Between pump and motor a cover closes the wet side and holds the fixed half of the shaft seal. It sees 8 bar, which pushes it toward the motor.

Zero is the support's flange face, on the shaft axis.

- Support: four M8 screws on a 129 mm square pass through to it. Its 150.2 mm spigot stands 8.5 mm toward the pump and should centre the cover.
- Casing: clamps the cover's edge from the pump side. Its folded rim surrounds that edge, a square with bowed sides, 171 mm across inside at their middle. Its 160 mm bore seals on an O-ring 153.7 x 3.5 mm, centred 5.5 mm toward the pump.
- Seal seat: rubber-cupped ceramic, 26 mm across and 8 mm thick, its back 16.5 mm toward the motor. The shaft there is 15 mm.
- Slinger: turns on the shaft from 21 mm toward the motor.
- Pump stages: a rubber ring, 145 mm in mean diameter, presses with about 650 N on a surface 15.5 mm toward the pump.

Clean cold water, 20,000 pieces a year.

Pressure decides the shape. A flat 2 mm plate clamped at 75 mm radius would see 0.75 × 0.8 × (75/2)² = 844 MPa. The cover is therefore a dish that falls 22 mm from its crest to the mouth of the seal's cup, a cone that rounds off inward at 73 mm radius, and it carries much of the load as direct stress. The shallow part round the cup still bends and needs a pressure test.

It is pressed from 2 mm stainless 304 sheet, which stands up to water and draws well. One profile serves every neighbour. The crest supports the rubber ring. Its outer wall, 154.4 mm across, leaves 2.8 mm to the casing's bore, so the 3.5 mm O-ring is squeezed by 20%. The same wall is 150.4 mm inside and drops over the support's spigot with 0.1 mm a side.

The seal's cup is 26 mm across and 10 mm deep, with a rounded mouth that leads the rubber in. An 18 mm hole clears the shaft and leaves a 4 mm ledge behind the seat. The cup's back stays 2.5 mm from the slinger.

The part in build123d (millimetres):

```python
"""Seal cover. z runs along the shaft toward the pump; z = 0 lies 0.5 mm on the pump side of the support's flange face."""

from build123d import *

SHEET = 1.5
FLANGE_W = 153
FLANGE_BOW = 10.5
FLANGE_CORNER = 15
BOLT_SQUARE = 129
COVER_R, COVER_T, COVER_TOP, SEAT_D, SEAT_X = 77.2, 2, 15, 26, -17


def outline(*corners):
    """A polygon; a third number rounds that corner."""
    with BuildSketch() as sketch:
        Polygon(*[c[:2] for c in corners], align=None)
        for u, v, radius in (c for c in corners if len(c) == 3):
            fillet(sketch.vertices().sort_by_distance((u, v, 0))[0], radius)
    return sketch.sketch


def turned(*corners, at=Location(), mode=Mode.ADD):
    """Revolves a half section of (r, z) corners."""
    return add(at * Solid.revolve(Plane.XZ * outline(*corners).face(), 360, Axis.Z), mode=mode)


def prism(sketch, z0, z1, draft=0.0, at=Location(), mode=Mode.ADD):
    """Extrudes a sketch from z0 to z1, narrowing by the draft."""
    solid = Solid.extrude(sketch.face(), (0, 0, abs(z1 - z0)))
    if draft:
        solid = solid.draft(solid.faces().sort_by(Axis.Z)[1:-1], Plane.XY, draft)
    return add(at * Pos(0, 0, z0) * (solid if z1 > z0 else solid.mirror(Plane.XY)), mode=mode)


def rounded(length, width, radius=0.0, bow=0.0, inset=0.0):
    """A rectangle with round corners, whose sides may bow out."""
    with BuildSketch() as sketch:
        Rectangle(length + 4 * bow - 2 * inset, width + 4 * bow - 2 * inset)
        for k in range(4 if bow else 0):
            reach, chord = (width, length) if k % 2 else (length, width)
            r = chord ** 2 / (8 * bow) + bow / 2
            with Locations(Rot(0, 0, 90 * k + 180) * Pos(r - reach / 2 - bow, 0)):
                Circle(r - inset, mode=Mode.INTERSECT)
        if radius:
            fillet(sketch.vertices(), radius - inset)
    return sketch.sketch


BOLTS = [(i * BOLT_SQUARE / 2, j * BOLT_SQUARE / 2) for i in (-1, 1) for j in (-1, 1)]


def flange(inset=0.0):
    return rounded(FLANGE_W, FLANGE_W, FLANGE_CORNER, FLANGE_BOW, inset)


def cover_skin(inset):
    """Half section of the dished seal cover's wet side (0) or dry side (COVER_T), from the axis to the rim."""
    out, hollow = 2 * COVER_T - inset, COVER_T + inset
    return [(0, SEAT_X - inset), (SEAT_D / 2 + inset, SEAT_X - inset, hollow), (SEAT_D / 2 + inset, -7 - inset, out), (43 + 0.34 * inset, -7 - inset, 73 + inset),
            (71.5 + 0.34 * inset, COVER_TOP - inset, out), (COVER_R - inset, COVER_TOP - inset, out), (COVER_R - inset, SHEET - inset, hollow), (130, SHEET - inset)]


with BuildPart() as cover:
    turned(*cover_skin(0), *cover_skin(COVER_T)[::-1])
    prism(flange(3.2), -20, 20, mode=Mode.INTERSECT)
    Hole(9)
    with Locations(*BOLTS):
        Hole(4.5)

result = cover.part
```
